A gearbox that winds breaker springs needs its lower half: it closes the grease room and carries three shafts' lower ends. Measure x from the output axis, y from the shafts' common plane, and heights from this part's underside.

The case meets it at 23, with 8 mm hollow dowels standing 5 mm out at (−29.5, −34) and (138.75, 35).

Seats:
- x 0: bearing 28 × 8, underside at 4.6, with 0.3 mm of end play below it
- x 40.5: needle cup 14 × 10, top at 12.2
- x 76.75: needle cup 12 × 8, top at 12.2
- Thrust washers of 18 and 16 mm run at 12.5 over the cups.
- Above the washer at x 40.5 turns a wheel 57.9 mm across; its rim comes down to 14.0 and reaches up past the joint.

M5 screws with 8.5 mm heads come from below at (−29.5, ±34), (20, ±36), (68.75, ±35), (103.75, ±36) and (138.75, ±35). M8 bolts with 15 mm washers pass at x −28.5 and 48, y ±47.

The bearing brings up to 2.1 kN and each cup less than 2 kN. Yearly need: 3,000.

This is a shallow tray with three precise seats, and all of them face the joint. Die-cast A380 suits that: one core forms the room, bosses and screw holes, and one milling set-up cuts the joint, dowel holes and seats, so their spacing stays true.

The floor is 3 mm thick, and 2.2 mm under the 14 mm cup, with ribs along and across it that run into the bearing bosses. The thrust faces stand at 12.5 mm and the cups lie 0.3 mm below them, so the washers never press on a cup's lip.

The screw heads sit in pockets, on seats 13 mm above the underside. That leaves 10 mm of lug under each clamp load and keeps the heads inside the outline. At the two dowels the hole takes 5.9 mm of this; 7 kN from an M5 screw shears the 4.1 mm that is left at about 70 MPa, and A380 bears about 190.

At the M8 bolts the outer edge radius is 1.5 mm, which still leaves a flat 15.2 mm across for the 15 mm washers. The dowel holes are 0.02 mm over size, so the cover slips on by hand.

The model, in FreeCAD:

```python
"""Gear cover."""

import FreeCAD as App
import Part
from FreeCAD import Vector
from math import acos, cos, degrees, radians, sqrt, tan

HELIX = degrees(acos(0.9))  # normal module 0.9 is then 1 across
# teeth, module, helix
MOTOR_PINION, FIRST_WHEEL = (11, 0.9, HELIX), (43, 0.9, -HELIX)
FIRST_PINION, SECOND_WHEEL = (13, 1.25, 0), (45, 1.25, 0)
SECOND_PINION, OUTPUT_WHEEL = (12, 1.5, 0), (42, 1.5, 0)


def pitch_d(gear):
    teeth, module, helix = gear
    return teeth * module / cos(radians(helix))


SECOND_X = (pitch_d(OUTPUT_WHEEL) + pitch_d(SECOND_PINION)) / 2
FIRST_X = SECOND_X + (pitch_d(SECOND_WHEEL) + pitch_d(FIRST_PINION)) / 2
MOTOR_X = FIRST_X + (pitch_d(FIRST_WHEEL) + pitch_d(MOTOR_PINION)) / 2
LOWER_BEARING_D = 28
FIRST_CUP, SECOND_CUP = (12, 8), (14, 10)  # diameter and width of HK0808 and HK1010
FIRST_WASHER_D, SECOND_WASHER_D = 16, 18  # hardened thrust washers
DOWEL_D = 8  # hollow dowel
DOWEL_HOLE, DOWEL_DRILL = 5.3, 7.8
DOWEL_PLAY = 0.02  # tight in the case, a slip fit in the cover
M5_CLEAR = 5.5  # ISO 273
PRESS_GRIP = 0.025
LEAD_IN = 0.4
JOINT_Z = 23
HALF_W = 43
END_X, END_R = MOTOR_X + HALF_W, 4
COLUMN_XS, COLUMN_Y, COLUMN_R, COLUMN_BLEND = (-28.5, 48), 47, 9.5, 6.5
COLUMNS = [(x, side * COLUMN_Y) for x in COLUMN_XS for side in (-1, 1)]
BOLT_HOLE_D = 9
COVER_EDGE_R = 1.5
SEAM = 0.4
COVER_DRAFT = 1
STOCK = 0.5  # left on castings where they are machined
WALL, ROOM_R, INNER_R = 3, 2.5, 1.5
RIB_DRAFT = 3
RIB_W, BOSS_WALL = 3.8, 4  # at the root
FLOOR_Z = 3
FLANGE_SCREW_XY = 35
FLANGE_SCREWS = [(i * FLANGE_SCREW_XY, j * FLANGE_SCREW_XY) for i in (-1, 1) for j in (-1, 1)]
MOTOR_SCREWS = [(MOTOR_X + x, y) for x, y in FLANGE_SCREWS]
CASE_SCREWS = [(x, side * y) for x, y in ((-29.5, 34), (20, 36)) for side in (-1, 1)]
STEP_SCREWS = [(MOTOR_X, y) for _, y in CASE_SCREWS[2:]]  # keep the low end shut while the motor is off
JOINT_SCREWS = CASE_SCREWS + MOTOR_SCREWS + STEP_SCREWS
DOWELS = [CASE_SCREWS[0], MOTOR_SCREWS[-1]]  # round the two screws that are furthest apart
SCREW_SEAT_Z, SCREW_POCKET_D = 13, 9.6
COVER_LUG_R = 7.5
CUP_SINK = 0.3  # the cups lie below the thrust faces, so that their lips take no load
LOW_THRUST_Z = 12.5
LOWER_BEARING_Z, LOWER_RELIEF_D, RELIEF_H = 4.3, 22, 1
PRISM_H = 10  # of the blocks whose corners are rounded to give the outlines


def slope(angle, length):
    return tan(radians(angle)) * length


def turned(profile):
    """A body of revolution about Z from (diameter, z) corners."""
    corners = [Vector(d / 2, 0, z) for d, z in profile]
    section = Part.Face(Part.makePolygon(corners + corners[:1]))
    return section.revolve(Vector(0, 0, 0), Vector(0, 0, 1), 360)


def taper(d, start, end, angle, xy=(0, 0)):
    """A drafted pin or boss, d across at the level start, that narrows toward end."""
    height = abs(end - start)
    return Part.makeCone(d / 2, d / 2 - slope(angle, height), height, Vector(*xy, start), Vector(0, 0, 1 if end > start else -1))


def bore(d, mouth, floor, lead=LEAD_IN):
    """What a bore with a chamfered mouth takes out."""
    out = mouth + 2 * STOCK
    return turned([(0, out), (d + 2 * lead, out), (d + 2 * lead, mouth), (d, mouth - lead), (d, floor), (0, floor)])


def dowel_hole(d):
    """A reamed seat in the mouth of a screw's hole at the joint, with its chamfer."""
    depths = [(0, -1), (d + 0.6, -1), (d + 0.6, 0), (d, 0.3), (d, DOWEL_HOLE), (DOWEL_DRILL, DOWEL_HOLE), (DOWEL_DRILL, DOWEL_HOLE + 0.6),
              (0, DOWEL_HOLE + 0.6)]
    return turned([(across, JOINT_Z - depth) for across, depth in depths])


def column_side(x, way):
    """Where the blend on one side of a rear column leaves the column, and where it meets the wall."""
    rise = HALF_W + COLUMN_BLEND - COLUMN_Y
    run = way * sqrt((COLUMN_R + COLUMN_BLEND) ** 2 - rise ** 2)
    share = COLUMN_R / (COLUMN_R + COLUMN_BLEND)
    return (x + run * share, COLUMN_Y + rise * share), (x + run, HALF_W)


def plan_path():
    """The rear half of the outline at the joint, from left to right, as (x, y, radius): plus bulges out, minus is hollow, 0 straight."""
    left, right = COLUMN_XS
    (a, b), (d, c), (e, f) = column_side(left, 1), column_side(right, -1), column_side(right, 1)
    path = [(left - COLUMN_R, COLUMN_Y, 0), (*a, COLUMN_R), (*b, -COLUMN_BLEND), (*c, 0), (*d, -COLUMN_BLEND)]
    return path + [(*e, COLUMN_R), (*f, -COLUMN_BLEND), (END_X - END_R, HALF_W, 0), (END_X, HALF_W - END_R, END_R)]


def half_outline(path, side):
    edges = []
    for (x0, y0, _), (x1, y1, r) in zip(path, path[1:]):
        start, end = Vector(x0, side * y0, 0), Vector(x1, side * y1, 0)
        if r:
            dx, dy = x1 - x0, y1 - y0
            chord = sqrt(dx ** 2 + dy ** 2)
            bulge = (abs(r) - sqrt(r ** 2 - chord ** 2 / 4)) * (1 if r > 0 else -1)
            middle = Vector((x0 + x1) / 2 - dy / chord * bulge, side * ((y0 + y1) / 2 + dx / chord * bulge), 0)
            edges.append(Part.Arc(start, middle, end).toShape())
        else:
            edges.append(Part.makeLine(start, end))
    return edges


def plan(path):
    """The face inside a half outline and its mirror image."""
    left, right = [Part.makeLine(Vector(x, y, 0), Vector(x, -y, 0)) for x, y, _ in (path[0], path[-1])]
    return Part.Face(Part.Wire(half_outline(path, 1) + [right] + half_outline(path, -1)[::-1] + [left]))


def drafted(outline, start, end, angle, edge_r=0.0):
    """A smooth outline at the level start, drawn out to end with draft, its far edge rounded."""
    base = outline.translated(Vector(0, 0, start))
    inset, rise = slope(angle, abs(end - start)), Vector(0, 0, end - start)
    walls, rim = [], []
    for edge in base.OuterWire.OrderedEdges:
        first, last = edge.ParameterRange
        middle = (first + last) / 2
        near = [edge.firstVertex().Point, edge.valueAt(middle), edge.lastVertex().Point]
        across = [edge.tangentAt(t).cross(Vector(0, 0, 1)) for t in (first, middle, last)]
        probe = Part.Vertex(near[1] + across[1] * 0.01)
        inward = inset if base.distToShape(probe)[0] < 0.001 else -inset
        far = [p + n * inward + rise for p, n in zip(near, across)]
        if isinstance(edge.Curve, Part.Circle):
            side = Part.makeLine(near[0], far[0])
            walls.append(side.revolve(edge.Curve.Center, edge.Curve.Axis, degrees(last - first)))
            rim.append(Part.Arc(*far).toShape())
        else:
            walls.append(Part.Face(Part.makePolygon([near[0], near[2], far[2], far[0], near[0]])))
            rim.append(Part.makeLine(far[0], far[2]))
    cap = Part.Face(Part.Wire(rim))
    shell = Part.makeShell([base, cap] + walls)
    if shell.Volume < 0:  # its faces look inward
        shell.reverse()
    body = Part.makeSolid(shell)
    if edge_r:
        body = body.makeFillet(edge_r, [e for e in body.Edges if all(abs(v.Z - end) < 0.001 for v in e.Vertexes)])
    return body


def upright_edges(prism):
    return [e for e in prism.Edges if abs(e.CenterOfMass.z - PRISM_H / 2) < 0.01]


def foot(prism):
    return min(prism.Faces, key=lambda face: face.CenterOfMass.z)


def room_plan(r):
    """The gear room at the joint, with the screws' lugs, of radius r, standing into it."""
    left, right = COLUMN_XS[0] - COLUMN_R + WALL, END_X - WALL
    half = HALF_W - WALL
    room = Part.makeBox(right - left, 2 * half, PRISM_H, Vector(left, -half, 0))
    for x, y in JOINT_SCREWS:
        way = 1 if y > 0 else -1
        if min(x - left, right - x) < 2 * r:
            out = 1 if x > 0 else -1
            arc = Part.Arc(Vector(x - out * r, y, 0), Vector(x - out * r * sqrt(0.5), y - way * r * sqrt(0.5), 0), Vector(x, y - way * r, 0))
            corners = [(x, y - way * r), (x + out * 2 * r, y - way * r), (x + out * 2 * r, y + way * 2 * r),
                       (x - out * r, y + way * 2 * r), (x - out * r, y)]
        else:
            arc = Part.Arc(Vector(x - r, y, 0), Vector(x, y - way * r, 0), Vector(x + r, y, 0))
            corners = [(x + r, y), (x + r, y + way * 2 * r), (x - r, y + way * 2 * r), (x - r, y)]
        sides = Part.makePolygon([Vector(*corner, 0) for corner in corners])
        lug = Part.Face(Part.Wire([arc.toShape()] + sides.Edges))
        room = room.cut(lug.extrude(Vector(0, 0, PRISM_H)))
    on_wall = [e for e in upright_edges(room)
               if min(half - abs(e.CenterOfMass.y), e.CenterOfMass.x - left, right - e.CenterOfMass.x) < 0.01]
    return foot(room.makeFillet(ROOM_R, on_wall))


def slot(a, b, width):
    """A round-ended bar from a to b."""
    a, b = Vector(*a, 0), Vector(*b, 0)
    along = (b - a).normalize() * (width / 2)
    side = Vector(-along.y, along.x, 0)
    outline = Part.Wire([
        Part.makeLine(a + side, b + side),
        Part.Arc(b + side, b + along, b - side).toShape(),
        Part.makeLine(b - side, a - side),
        Part.Arc(a - side, a - along, a + side).toShape(),
    ])
    return Part.Face(outline).extrude(Vector(0, 0, PRISM_H))


def ribbed(bosses, ribs, root, tip):
    """A floor at the level root with bosses (x, diameter) and ribs (from, to, width) that rise to the level tip."""
    parts = [Part.makeCylinder(d / 2, PRISM_H, Vector(x, 0, 0)) for x, d in bosses]
    parts += [slot(a, b, width) for a, b, width in ribs]
    web = parts[0].multiFuse(parts[1:]).removeSplitter()
    ends = [(Vector(*p, PRISM_H / 2), width / 2) for a, b, width in ribs for p in (a, b)]
    inner = [e for e in upright_edges(web) if all((e.CenterOfMass - p).Length > r + 0.1 for p, r in ends)]
    outline = foot(web.makeFillet(INNER_R, inner))

    floor = Part.makeBox(3 * END_X, 4 * HALF_W, WALL, Vector(MOTOR_X / 2 - 1.5 * END_X, -2 * HALF_W, root - WALL))
    floor = floor.fuse(drafted(outline, root, tip, RIB_DRAFT)).removeSplitter()
    roots = [e for e in floor.Edges if all(abs(v.Z - root) < 0.001 and abs(v.Y) < 2 * HALF_W - 1 for v in e.Vertexes)]
    return floor.makeFillet(INNER_R - 0.3, roots)


def cross_rib(x):
    return (x, -HALF_W - 8), (x, HALF_W + 8), RIB_W


COVER_PARTING = JOINT_Z + STOCK
THRUST_PADS = [(FIRST_X, FIRST_CUP, FIRST_WASHER_D + 1), (SECOND_X, SECOND_CUP, SECOND_WASHER_D + 1)]


def cover_skin():
    return drafted(plan(plan_path()), COVER_PARTING, 0, COVER_DRAFT, COVER_EDGE_R)


def cover_room():
    """What the die's core forms inside the cover."""
    bosses = [(0, LOWER_BEARING_D + 2 * BOSS_WALL), *[(x, cup_d + 2 * BOSS_WALL) for x, (cup_d, _), _ in THRUST_PADS]]
    ribs = [((-HALF_W - 4, 0), (END_X + 8, 0), RIB_W), *map(cross_rib, (0, SECOND_X, MOTOR_X))]
    floor = ribbed(bosses, ribs, FLOOR_Z, LOW_THRUST_Z - STOCK)
    room = drafted(room_plan(COVER_LUG_R), COVER_PARTING, FLOOR_Z - 0.05, 2.1, 1.2)
    room = room.cut(floor)
    for x, _, d in THRUST_PADS:
        room = room.cut(taper(d + 0.4, LOW_THRUST_Z - 1, LOW_THRUST_Z + STOCK, 8, (x, 0)))
    return room


def cover_pins():
    """The cored holes: those that the core forms from the joint, and those that the cavity forms from below."""
    above = [taper(LOWER_BEARING_D - 0.6, LOW_THRUST_Z, LOWER_BEARING_Z + STOCK, 2),
             taper(LOWER_RELIEF_D, LOWER_BEARING_Z + 1, LOWER_BEARING_Z - RELIEF_H, 5)]
    above += [taper(cup_d - 0.6, LOW_THRUST_Z + 1, LOW_THRUST_Z - width + STOCK, 2, (x, 0)) for x, (cup_d, width), _ in THRUST_PADS]
    above += [taper(M5_CLEAR + 0.9, COVER_PARTING, SCREW_SEAT_Z, 2.5, xy) for xy in JOINT_SCREWS]
    above += [taper(BOLT_HOLE_D + 1.4, COVER_PARTING, 0, 1.7, xy) for xy in COLUMNS]
    below = [taper(SCREW_POCKET_D + 0.9, 0, SCREW_SEAT_Z, 2, xy) for xy in JOINT_SCREWS]
    return above, below


def cover_casting():
    above, below = cover_pins()
    casting = cover_skin()
    for hollow in (cover_room(), *above, *below):
        casting = casting.cut(hollow)
    return casting


cover = cover_casting()
cover = cover.cut(Part.makeBox(3 * END_X, 4 * HALF_W, 10, Vector(-END_X, -2 * HALF_W, JOINT_Z)))
joint = max(cover.Faces, key=lambda face: face.CenterOfMass.z)
cover = cover.makeChamfer(SEAM, joint.OuterWire.Edges)
cover = cover.cut(bore(LOWER_BEARING_D, LOW_THRUST_Z - STOCK, LOWER_BEARING_Z))
for x, (cup_d, width), d in THRUST_PADS:
    cover = cover.cut(Part.makeCylinder(d / 2 + 1, 2 * STOCK, Vector(x, 0, LOW_THRUST_Z)))
    cover = cover.cut(bore(cup_d - PRESS_GRIP, 0, -width - CUP_SINK).translated(Vector(x, 0, LOW_THRUST_Z)))
for x, y in DOWELS:
    cover = cover.cut(dowel_hole(DOWEL_D + DOWEL_PLAY).translated(Vector(x, y, 0)))

result = cover.removeSplitter()
Part.show(result)
```
